Here's the moving part of a small hand valve for air. It swings 30° each way on a fixed post, 3.4 mm in diameter, and drags a rubber seal across three ports. Datum: the post's axis, half-way between the valve's two inner faces, which are 5.4 mm apart. The handle points along +Y.

The seal lies opposite the handle. It is part of a ring, from radius 3.3 to 7.1 mm and 77° to each side. It stands on the mid-plane and is pressed against the upper face, so you have to hold it from below and around its edges.

The handle leaves the case through a slot 5.5 mm from the axis, whose ends are the stops. Inside, the case's walls stand 8.4 mm from the axis at the sides, 8.3 mm opposite the handle and 4.3 mm on the handle's side. Its grip is a sleeve with a cross-shaped hole for our 4.7 mm axle section with 1.8 mm arms; it begins at y = 10.4 and is 15.8 mm long. Assume 10 N at its tip against a stop. Lightly greased; 150,000 a year.

One piece has to be bearing, seal holder and handle. I mould it in acetal, which slides on the post and takes the bending.

The handle is a stem with the kit's cross section, 18.1 mm long, so 7.7 mm of it enters the grip. With 10 N at the grip's tip and the stop touching the stem about 7.7 mm from the axis, the stem bends over 18.5 mm. The 4.7 x 1.8 mm arm that lies in the plane of swing then sees 185 N mm / 6.6 mm³ = 28 MPa, about half of what acetal bears.

Opposite the stem is a tray of 8.1 mm radius, which clears the case's wall by 0.2 mm, with a pocket 1.5 mm deep in the seal's shape. Its rim pushes the seal round, and 2.5 mm of solid plastic backs it against the squeeze. The underside stops 0.2 mm short of the lower face, so the lever can back onto it and still turn.

The bore is 3.6 mm, which leaves 0.2 mm of play. Its boss is 5.0 mm long to keep the lever from rocking.

The part in FreeCAD (millimetres):

```python
"""Valve lever. About its pivot: a cross stem along +Y, and a tray below that carries the seal."""

import math
import FreeCAD as App
import Part
from FreeCAD import Vector

M = 8.0                         # one module: the hole pitch
AXLE = 4.7
AXLE_ARM = 1.8
DRAFT = 0.6
PLAY = 0.2
VALVE_PIVOT = 14.5              # the post's axis, from the line through the valve's two mounting eyes
VALVE_FACE, VALVE_POST = 2.7, 3.4   # the greased face that the seal slides on, and the lever's post, which is bonded into the lid
VALVE_SEAL = (3.3, 7.1, 77)     # radii and half angle
VALVE_GRIP = 3.1 * M            # from the same line: 10.3 from the post's axis; the grip's sleeve begins 0.1 further out
SLOPE = math.tan(math.radians(DRAFT))


def turned(*points):
    """A solid of revolution about Z from (radius, z) points."""
    outline = [Vector(0, -r, z) for r, z in points]
    profile = Part.Face(Part.makePolygon(outline + outline[:1]))
    return profile.revolve(Vector(0, 0, 0), Vector(0, 0, 1), 360)


def cross(long):
    """The axle's section, extruded along +Y."""
    flat = Part.makeBox(M, long, AXLE_ARM, Vector(-M / 2, 0, -AXLE_ARM / 2))
    upright = Part.makeBox(AXLE_ARM, long, M, Vector(-AXLE_ARM / 2, 0, -M / 2))
    rod = Part.makeCylinder(AXLE / 2, long, Vector(0, 0, 0), Vector(0, 1, 0))
    return flat.fuse(upright).common(rod).removeSplitter()


def boss(d, long):
    """A round boss along Z, drafted from the middle."""
    end = d / 2 - long / 2 * SLOPE
    return turned((0, -long / 2), (end, -long / 2), (d / 2, 0), (end, long / 2), (0, long / 2))


def sector(inner, outer, half_angle, z, height):
    """Part of a ring about the origin, centred on -Y."""
    ring = Part.makeCylinder(outer, height, Vector(0, 0, z), Vector(0, 0, 1), 2 * half_angle)
    if inner:
        ring = ring.cut(Part.makeCylinder(inner, height, Vector(0, 0, z)))
    return ring.rotated(Vector(0, 0, 0), Vector(0, 0, 1), -90 - half_angle)


low = PLAY - VALVE_FACE
lever = sector(0, VALVE_SEAL[1] + 1.0, VALVE_SEAL[2] + 12, low, -low + 1.5)
lever = lever.fuse(boss(VALVE_POST + 2.4, -2 * low)).removeSplitter()
lever = lever.fuse(cross(VALVE_GRIP + M - PLAY - VALVE_PIVOT)).removeSplitter()
lever = lever.cut(sector(*VALVE_SEAL, 0, M))
lever = lever.cut(Part.makeCylinder(VALVE_POST / 2 + PLAY / 2, M, Vector(0, 0, -M / 2)))

result = lever.removeSplitter()
Part.show(result)
```
